In a three-jaw air gripper, this piece turns 4.77 mm of upward piston travel into 4 mm of outward travel at jaws standing at 0, 120 and 240°. Taking the jaws' slot floor as zero, jaws closed, it runs in a 12 H7 guide from -9.0 to -3.3 with a U-cup rod seal right below it, meets the piston at -19.8 with an M5 bolt reaching 6.6 mm into it, and has a chamber 17 across from -3 up to a cover at 9.6, with radial slots 8.05 wide through which it is lowered and, from -3 to zero, wells of that width for its arms, their round ends at radius 17.5; each stainless jaw at 50 HRC offers a T-groove 7.4 wide and 2.67 deep behind a 3.8 mm opening between hooks 2.97 thick, its hook face crossing zero at radius 11.2 and leaning inward 40° from the axis. It carries 880 N up and 801 N down, at worst all on one jaw with 700 N sideways, at 60 cycles a minute in grease; 3,000 are needed yearly, and the jaws must agree within a few hundredths of a millimetre.

Sliding under load against hard stainless steel calls for a harder, unlike surface. I use 16MnCr5, case hardened to 60 HRC and nickel plated. Rod and head are one piece, turned from bar, so the keys are ground true to the rod.

Three arms, 7 mm wide, become T-keys 2.6 mm thick on 3.2 mm webs. Both faces of each key are ground within 0.01 mm, in one chucking on an indexing head, because they set the jaws' agreement.

The head is 6.8 mm high, from -2.5 to 4.3. Raised by 4.77, it stays 0.5 mm under the cover. Its arms end at radius 15, with lead-ins at the tips to find the grooves.

The rod is 11.95 mm in diameter, with a grinding relief under the head. Its end chamfer is only 0.3 mm high radially, which eases it through a seal and leaves a broad seat for the piston. The M5 thread is 8 mm deep.

The model, in CadQuery:

```python
"""Wedge. z = 0 is the head's underside; the rod points down."""

import math
import cadquery as cq

JAW_ANGLES = (0, 120, 240)
RAMP = 40  # of the keys, from the axis
SLOPE = math.tan(math.radians(RAMP))
EDGE = 0.3  # broken edges
M5 = (5, 0.8, 4.2)
DRILL_POINT = 118
ROD_HOLE, ROD_PLAY = 12, 0.05  # the rod's nickel takes 0.01 of the play
ROD_D = ROD_HOLE - ROD_PLAY
FLOOR_Z = 34.5
KEY_R = 11.2  # where a key's underside crosses the slot floor, closed
KEY_W, KEY_T, WEB_W = 7, 2.6, 3.2
KEY_LEAD = 0.6
LIP_ROOM = 3.5
HEAD_Z, HEAD_H, HEAD_D = 32, 6.8, 30
HUB_D, HUB_FILLET = 13, 3.5
ROD_L, ROD_LEAD, ROD_LEAD_RISE = 17.3, 0.6, 0.3  # the lead-in for the seal leaves its end a broad seat
NECKING_D, NECKING_W = 11.4, 0.8  # grinding relief under the head
ROD_TAP, ROD_DRILL = 8, 10  # M5


def polar(radius, angle, z=0):
    return (radius * math.cos(math.radians(angle)), radius * math.sin(math.radians(angle)), z)


def key_plane(angle, z):
    """Square to a key: x across it, y from its underside into it; z is the height of the slot floor."""
    down = polar(SLOPE, angle, -1)
    return cq.Plane(origin=polar(KEY_R, angle, z), xDir=polar(1, angle + 90), normal=down)


def drill_point(d):
    return d / 2 / math.tan(math.radians(DRILL_POINT / 2))


def blind_hole(d, depth, pilot, pilot_depth):
    """The room of a tapped or reamed hole with its chamfer and its drilled pilot, from z = 0 down."""
    tip = pilot_depth + drill_point(pilot)
    return (
        cq.Workplane("XZ")
        .polyline([(0, 0), (d / 2 + EDGE, 0), (d / 2, -EDGE), (d / 2, -depth), (pilot / 2, -depth), (pilot / 2, -pilot_depth), (0, -tip)])
        .close()
        .revolve(360, (0, 0, 0), (0, 1, 0))
    )


bolt_hole = blind_hole(M5[0], ROD_TAP, M5[2], ROD_DRILL)

# Three-armed head
wedge = cq.Workplane("XY").circle(HUB_D / 2).extrude(HEAD_H)
arm = cq.Workplane("XY").box(HEAD_D, KEY_W, HEAD_H, centered=(False, True, False))
for angle in JAW_ANGLES:
    wedge = wedge.union(arm.rotate((0, 0, 0), (0, 0, 1), angle))
wedge = (
    wedge.edges("|Z")
    .filter(lambda e: math.hypot(e.Center().x, e.Center().y) < HUB_D)
    .fillet(HUB_FILLET)
    .intersect(cq.Workplane("XY").circle(HEAD_D / 2).extrude(HEAD_H))
)

# Each arm becomes a T-key: its ramp, and the room for the jaw's hooks behind it
for angle in JAW_ANGLES:
    room = (
        cq.Workplane(key_plane(angle, FLOOR_Z - HEAD_Z))
        .pushPoints([(0, KEY_T + KEY_W / 2)])
        .rect(2 * KEY_W, KEY_W)
        .pushPoints([(-(WEB_W + KEY_W) / 2, -LIP_ROOM / 2), ((WEB_W + KEY_W) / 2, -LIP_ROOM / 2)])
        .rect(KEY_W, LIP_ROOM)
        .extrude(2 * HEAD_H, both=True)
    )
    wedge = wedge.cut(room)

# Lead-ins round the keys' tips
wedge = wedge.cut(
    cq.Workplane("XZ")
    .polyline([(HEAD_D / 2 - KEY_LEAD, 0), (HEAD_D / 2 + KEY_LEAD, 0), (HEAD_D / 2 + KEY_LEAD, 2 * KEY_LEAD)])
    .close()
    .revolve(360, (0, 0, 0), (0, 1, 0))
)
for angle in JAW_ANGLES:
    wedge = wedge.cut(
        cq.Workplane(cq.Plane(origin=polar(KEY_R, angle), xDir=polar(1, angle + 90), normal=polar(1, angle)))
        .pushPoints([(-KEY_W / 2, 0), (KEY_W / 2, 0)])
        .polygon(4, 2 * KEY_LEAD)
        .extrude(HEAD_D / 2 - KEY_R)
    )

# Rod, tapped for the piston bolt
rod = (
    cq.Workplane("XZ")
    .polyline([(0, 0), (0, -ROD_L), (ROD_D / 2 - ROD_LEAD_RISE, -ROD_L), (ROD_D / 2, ROD_LEAD - ROD_L), (ROD_D / 2, -NECKING_W),
               (NECKING_D / 2, -NECKING_W), (NECKING_D / 2, 0)])
    .close()
    .revolve(360, (0, 0, 0), (0, 1, 0))
)
wedge = wedge.union(rod).cut(bolt_hole.rotate((0, 0, 0), (1, 0, 0), 180).translate((0, 0, -ROD_L)))

result = wedge
```
